One of two side plates that carry a robot's wrist; it also carries a slide that pitches it. Datum is the forearm's axis: x forward, z up, y sideways. The wrist's bearing (12 × 24 × 6 mm) sits at x = 295, and the wrist turns 23 mm from the middle plane. Two cross blocks end at y = 24: one has M4 threads at x = 86, z = ±27 and a 4 mm dowel at z = 0, the other threads at x = 222, z = ±7 and a dowel at z = −18. A guide rail, 12 mm wide, runs from x = 95 to 215 with its back at y = 25 and five M4 threads at 25 pitch from x = 105. A cable must pass from inside to a clip at x = 175, z = 20, which needs an M3 thread at z = 27.5. A cover, 44.5 from the middle plane, needs M3 threads at (108, ±27) and (255, −22). A screw in the middle plane drives the slide, which pulls a belt with 390 N, 38 mm off that plane on the far side. Fifty a year.

The rail sees 390 × 0.038 = 15 N m, which tries to lift it at one end, so the plate must be stiff and flat along 120 mm. I mill it from 8 mm aluminium, with bearing seat and rail seat cut from the inside in one set-up so that they agree.

Eight millimetres holds the 6 mm bearing and leaves a 2 mm lip behind it. The lip's opening is 20 mm, so the pivot and anything through it stay free. The rail lies in a seat 1 mm deep with 0.02 mm of room on each side, and countersunk M4 screws hold it from outside.

Two windows, 88 × 13 mm, lie above and below the rail. The cable comes out through the upper one, next to its clip. The plate is 68 mm high at the rear and narrows to a 30 mm radius round the wrist. Reamed 4.02 mm holes take the dowels, which place the plate. It has only one in each block, so the grip of the two screws there must keep the block from turning on its pin.

CAD program (CadQuery, mm):

```python
"""Near fork."""

import cadquery as cq

FOREARM_L = 295
ROOT_X, BULKHEAD_X, FORK_Y, FORK_R = (79, 93), (217, 227), (24, 32), 30
GUIDE_X = (95, 215)
GUIDE_Y = (17, 25)
GUIDE_W = 12
GUIDE_PITCH = 25
CLIP_AT = (175, 20)
CLIP_REACH = 7.5
B6901 = (12, 24, 6)
HOUSING_FIT = 0.015
PIN_FIT = 0.02
CLEARANCE = {2.9: 3.4, 3: 3.4, 3.9: 4.5, 4: 4.5, 5: 5.5, 6: 6.6, 8: 9}

# Places in x and z
FORK_BOLTS = [(sum(ROOT_X) / 2, s * 27) for s in (-1, 1)] + [(sum(BULKHEAD_X) / 2, s * 7) for s in (-1, 1)]
FORK_COVER_BOLTS, COVER_BOLT_X = [(108, -27), (108, 27)], 255
NEAR_COVER_SCREWS = [*FORK_COVER_BOLTS, (COVER_BOLT_X, -22)]
CLIP_SCREWS = [(CLIP_AT[0], CLIP_AT[1] + CLIP_REACH)]
GUIDE_SCREWS = [(sum(GUIDE_X) / 2 + k * GUIDE_PITCH, 0) for k in range(-2, 3)]
ROOT_DOWELS = [(sum(ROOT_X) / 2, 0)]
BULKHEAD_DOWELS = [(sum(BULKHEAD_X) / 2, -18)]

THICKNESS = FORK_Y[1] - FORK_Y[0]
INSIDE = (0, FORK_Y[0], 0)
OUTSIDE = (0, FORK_Y[1], 0)

plate = (
    cq.Workplane("XZ", origin=INSIDE)
    .moveTo(ROOT_X[0], -34)
    .lineTo(130, -34)
    .lineTo(FOREARM_L, -FORK_R)
    .threePointArc((FOREARM_L + FORK_R, 0), (FOREARM_L, FORK_R))
    .lineTo(130, 34)
    .lineTo(ROOT_X[0], 34)
    .close()
    .extrude(-THICKNESS)
)

# the bearing's seat, with a lead-in chamfer
plate = (
    plate.pushPoints([(FOREARM_L, 0)])
    .cboreHole(B6901[1] - 4, B6901[1] - HOUSING_FIT, B6901[2])
    .faces("<Y")
    .edges(cq.selectors.RadiusNthSelector(0))
    .chamfer(0.5)
)

windows = (
    cq.Workplane("XZ", origin=INSIDE)
    .pushPoints([(164, -16.5), (164, 16.5)])
    .rect(88, 13)
    .extrude(-THICKNESS)
    .edges("|Y")
    .fillet(6)
)

# the guide rail's seat
guide_seat = (
    cq.Workplane("XZ", origin=INSIDE)
    .center(sum(GUIDE_X) / 2, 0)
    .rect(GUIDE_X[1] - GUIDE_X[0] + 8, GUIDE_W + 0.04)
    .extrude(-(GUIDE_Y[1] - FORK_Y[0]))
    .edges("|Y")
    .fillet(3.5)
)

plate = plate.cut(windows).cut(guide_seat)

# dowel holes, then tapped holes
plate = (
    plate.copyWorkplane(cq.Workplane("XZ", origin=INSIDE))
    .pushPoints(ROOT_DOWELS + BULKHEAD_DOWELS)
    .hole(4 + PIN_FIT)
    .pushPoints(NEAR_COVER_SCREWS + CLIP_SCREWS)
    .hole(3)
)

# countersunk clearance holes from the outer face, where the workplane runs along z and x
result = (
    plate.copyWorkplane(cq.Workplane("ZX", origin=OUTSIDE))
    .pushPoints([(z, x) for x, z in FORK_BOLTS + GUIDE_SCREWS])
    .cskHole(CLEARANCE[4], 2.24 * 4, 90)
)
```
